A robot arm bolts to this turning part of a gear unit, which passes on 48 N m of torque and 60 N m of tilt in a crash. Behind its front face, the arm needs a Ø14 H7 pilot hole, 5 mm deep, and eight M5 threads, 8 mm deep, on Ø27; seal lips run on Ø38 between 1 and 5 mm; and 44 crossed rollers, Ø3 x 2.9 mm, sit on Ø42.5 at 9.75 mm, inside a one-piece ring of Ø43 bore whose groove is unbroken, so they must get in past this part. At 14 mm, beyond which nothing may stand out, a thin steel cup seats with a Ø10.996 x 2.5 mm pilot and a 1.7 mm thick boss, held by eight M4 x 8 screws on Ø19.5; yearly need, 5,000.

The rollers run directly on this part, so it is 100Cr6, turned from bar, drilled and tapped soft, then hardened at the raceway and ground. The groove is a 90° vee.

To let the rollers in, a gap is milled through the groove's rear flank only, from 9.75 mm to the rear face. It is 4 mm wide at the Ø42 land, against the rollers' 3 mm. The gap is a dovetail with 20° sides that close outwards, so a plug screwed into it cannot shift. The raceway is ground with that plug in place.

M4 and M5 threads overlap in depth, and their circles are only 3.75 mm apart in radius. In line they would cut into each other, so I stagger them by 22.5°, which leaves 1.3 mm between them. The cup's pilot enters a Ø11 H6 bore, 4 mm deep, ground with the raceway so that both share one axis.

CAD program (CadQuery, mm):

```python
"""Output flange. The output, which is also the inner ring of its bearing."""

from math import radians, sin, sqrt, tan
import cadquery as cq

EDGE = 0.3  # broken edges and lead-ins
MOUTH = 0.5  # lead-ins of the flange's two bores
UNDERCUT_W = 0.8  # at ground shoulders
DRILL_POINT = 140.0
M2 = dict(d=2.0, pitch=0.4, core=1.6, clear=2.4, head=3.8, key=1.5)
M4 = dict(d=4.0, pitch=0.7, core=3.3, clear=4.5, head=7.0, key=3.0)
M5 = dict(d=5.0, pitch=0.8, core=4.2)
TAP_SINK = 0.4
RACE_D, RACE_Z = 42.5, 9.75
ROLLER_D = 3.0
RACE_HALF = ROLLER_D / sqrt(2)  # from a roller's centre to the root of a 90 degree groove
RELIEF_W, RELIEF_DEPTH = 1.2, 2.4  # at each root; its depth counts from the pitch circle
FLANGE_LAND_D = 42.0
BEARING_FRONT_Z, BEARING_REAR_Z = 6.2, 14.0
FLANGE_D, FLANGE_UNDERCUT_D = 38.0, 37.6  # the seal's track
PILOT_D, PILOT_DEPTH, PILOT_UNDERCUT_D = 14.0, 5.0, 14.4  # H7
DIMPLE_D = 4.0  # a drill's point in the pilot's floor
OUTPUT_PCD, OUTPUT_HOLES, OUTPUT_SINK_D = 27.0, 8, 5.6  # M5
OUTPUT_ANGLE = 180 / OUTPUT_HOLES  # staggered against the flexspline's screws
OUTPUT_THREAD_DEPTH, OUTPUT_DRILL_DEPTH = 8.0 + 1.5 * M5["pitch"], 10.5  # 8 of full thread
CENTRE_D, CENTRE_Z = 11.0, 10.0  # H6, ground with the raceway; it takes the flexspline's pilot
CENTRE_STEP_D, CENTRE_STEP_Z, CENTRE_DIMPLE_D = 10.0, 9.0, 2.0
CUP_PCD = 19.5
CUP_SCREWS = 8
CUP_THREAD_DEPTH = 8.0
CUP_DRILL_DEPTH = 10.0
PLUG_REACH = 3.25
PLUG_TAPER = 20.0
GAP_CORNER = 2.5
GAP_FILLET = 0.5
PLUG_SCREW_X = 17.0
PLUG_THREAD_DEPTH, PLUG_DRILL_DEPTH = 4.5, 6.0


def point_depth(d):
    """How far a drill's point reaches past its full diameter."""
    return d / 2 / tan(radians(DRILL_POINT / 2))


def vee(land_r, side):
    """A raceway's (r, z) from front to rear, with its relief; side is 1 for the outer groove and -1 for the inner."""
    root, floor = RACE_D / 2 + side * RACE_HALF, RACE_D / 2 + side * RELIEF_DEPTH
    half = [(land_r, abs(root - land_r)), (root - side * RELIEF_W / 2, RELIEF_W / 2), (floor, RELIEF_W / 2)]
    return [(r, RACE_Z - h) for r, h in half] + [(r, RACE_Z + h) for r, h in reversed(half)]


def section(*points):
    """A closed (r, z) outline, revolved about Z."""
    return cq.Workplane("XZ").polyline(points).close().revolve(360, (0, 0, 0), (0, 1, 0))


def undercut(from_d, to_d, z):
    """A groove that runs from z toward the rear."""
    return section((from_d / 2, z), (to_d / 2, z), (to_d / 2, z + UNDERCUT_W), (from_d / 2, z + UNDERCUT_W))


def rims(part, *places):
    """The round edges at these (r, z)."""
    return part.edges("%CIRCLE").filter(
        lambda edge: any(abs(edge.radius() - r) + abs(edge.Center().z - z) < 1e-4 for r, z in places))


def tapped_hole(thread, depth, drilled, sink_d=None):
    """A blind tapped hole from z = 0 toward +Z: countersink, thread, tap drill and point."""
    r, core, sink = thread["d"] / 2, thread["core"] / 2, (sink_d or thread["d"] + TAP_SINK) / 2
    return section((0, 0), (sink, 0), (r, sink - r), (r, depth), (core, depth), (core, drilled),
                   (0, drilled + point_depth(2 * core)))


def from_rear(hole, z):
    """Turns a blind hole round, so that it enters at z and runs toward the output."""
    return hole.rotate((0, 0, 0), (1, 0, 0), 180).translate((0, 0, z))


def dovetail(reach):
    """The +Y corner of the dovetail's back, and the point outside the flange where its two sides would meet."""
    back, point = PLUG_SCREW_X - reach, PLUG_SCREW_X + reach / sin(radians(PLUG_TAPER))
    return (back, (point - back) * tan(radians(PLUG_TAPER))), (point, 0)


def loading_gap(reach, corner):
    """The gap, from the raceway's middle to the rear."""
    (x, y), point = dovetail(reach)
    return (
        cq.Workplane("XY", origin=(0, 0, RACE_Z))
        .polyline([(x, -y), point, (x, y)]).close()
        .extrude(BEARING_REAR_Z - RACE_Z)
        .edges("|Z").edges("<X").fillet(corner)
        .faces("<Z").edges().fillet(GAP_FILLET)
    )


r, land, pilot, centre = FLANGE_D / 2, FLANGE_LAND_D / 2, PILOT_D / 2, CENTRE_D / 2
flange = section(
    (0, PILOT_DEPTH + point_depth(DIMPLE_D)), (DIMPLE_D / 2, PILOT_DEPTH), (pilot, PILOT_DEPTH), (pilot, 0),
    (r, 0), (r, BEARING_FRONT_Z), (land, BEARING_FRONT_Z), (land, BEARING_REAR_Z),
    (centre, BEARING_REAR_Z), (centre, CENTRE_Z), (CENTRE_STEP_D / 2, CENTRE_Z), (CENTRE_STEP_D / 2, CENTRE_STEP_Z),
    (CENTRE_DIMPLE_D / 2, CENTRE_STEP_Z), (0, CENTRE_STEP_Z - point_depth(CENTRE_DIMPLE_D)),
)
flange = rims(flange, (r, 0), (land, BEARING_FRONT_Z), (land, BEARING_REAR_Z)).chamfer(EDGE)
flange = rims(flange, (pilot, 0), (centre, BEARING_REAR_Z)).chamfer(MOUTH)
flange = (
    flange
    .cut(section(*vee(land, -1)))
    .cut(undercut(FLANGE_D, FLANGE_UNDERCUT_D, BEARING_FRONT_Z - UNDERCUT_W))
    .cut(undercut(PILOT_D, PILOT_UNDERCUT_D, PILOT_DEPTH - UNDERCUT_W))
    .cut(loading_gap(PLUG_REACH, GAP_CORNER))
)

output_hole = tapped_hole(M5, OUTPUT_THREAD_DEPTH, OUTPUT_DRILL_DEPTH, OUTPUT_SINK_D)
cup_hole = from_rear(tapped_hole(M4, CUP_THREAD_DEPTH, CUP_DRILL_DEPTH), BEARING_REAR_Z)
plug_hole = from_rear(tapped_hole(M2, PLUG_THREAD_DEPTH, PLUG_DRILL_DEPTH), RACE_Z)
flange = (
    flange
    .cut(cq.Workplane("XY").polarArray(OUTPUT_PCD / 2, OUTPUT_ANGLE, 360, OUTPUT_HOLES)
         .eachpoint(lambda loc: output_hole.val().moved(loc)))
    .cut(cq.Workplane("XY").polarArray(CUP_PCD / 2, 0, 360, CUP_SCREWS)
         .eachpoint(lambda loc: cup_hole.val().moved(loc)))
    .cut(plug_hole.translate((PLUG_SCREW_X, 0, 0)))
)

result = flange
```
